This is the journal on which one side of a prosthetic hand swings about the wearer's wrist.
- Datum: the outer face of a plastic forearm arm. The part is clamped against this face by a washer of 9 mm outside and 3.2 mm bore at its other end.
- A fixed post of 4.97 mm runs through it and ends 6.3 mm from the datum.
- A plastic bush of 8 mm bore turns on it, from 1.1 to 6.6 mm. The bush's flange, 15 mm across, faces the arm.
- The bush must turn freely with the clamp tight.
- Swing of 45 degrees, half a million times; radial load up to 410 N, and 650 N in a rare jam.
- Sweat, no lubrication.

400 pieces are needed a year.

The clamp must go through this part and never through the bush, so length is what matters most. At 6.7 mm it stands 0.1 mm proud of the bush, and the washer can't pinch it. A 1 mm flange at the arm leaves another 0.1 mm to the bush's flange.

That flange is 13 mm across. It spreads the clamp over the soft plastic arm and gives the bush a smooth steel face to run against sideways.

The journal is 7.97 mm in the 8 mm bush. 410 N over about 5.3 mm of contact makes some 10 MPa, and the rare 650 N some 15. The bore is 5 mm, a slip fit on the post.

I turn it from 316 stainless for the sweat, with journal and bore finished in one holding so that they run true. Chamfers of 0.3 mm at the outer end and the bore's inner mouth help the bush and the post in.

The part in build123d (millimetres):

```python
"""Wrist sleeve. z = 0 on the flange's face, which bears on the arm."""

from build123d import *

LEAD_IN = 0.3
JOURNAL_D, JOURNAL_L, JOURNAL_FLANGE_D, JOURNAL_FLANGE_T = 7.97, 6.7, 13, 1
PIVOT_HOLE = 5
ON_BASE = (Align.CENTER, Align.CENTER, Align.MIN)

with BuildPart() as sleeve:
    Cylinder(JOURNAL_FLANGE_D / 2, JOURNAL_FLANGE_T, align=ON_BASE)
    Cylinder(JOURNAL_D / 2, JOURNAL_L, align=ON_BASE)
    Hole(PIVOT_HOLE / 2)
    rims = sleeve.edges().filter_by(GeomType.CIRCLE).group_by(Axis.Z)
    chamfer([*rims[0], rims[-1].sort_by(SortBy.RADIUS)[-1]], LEAD_IN)

result = sleeve.part
```
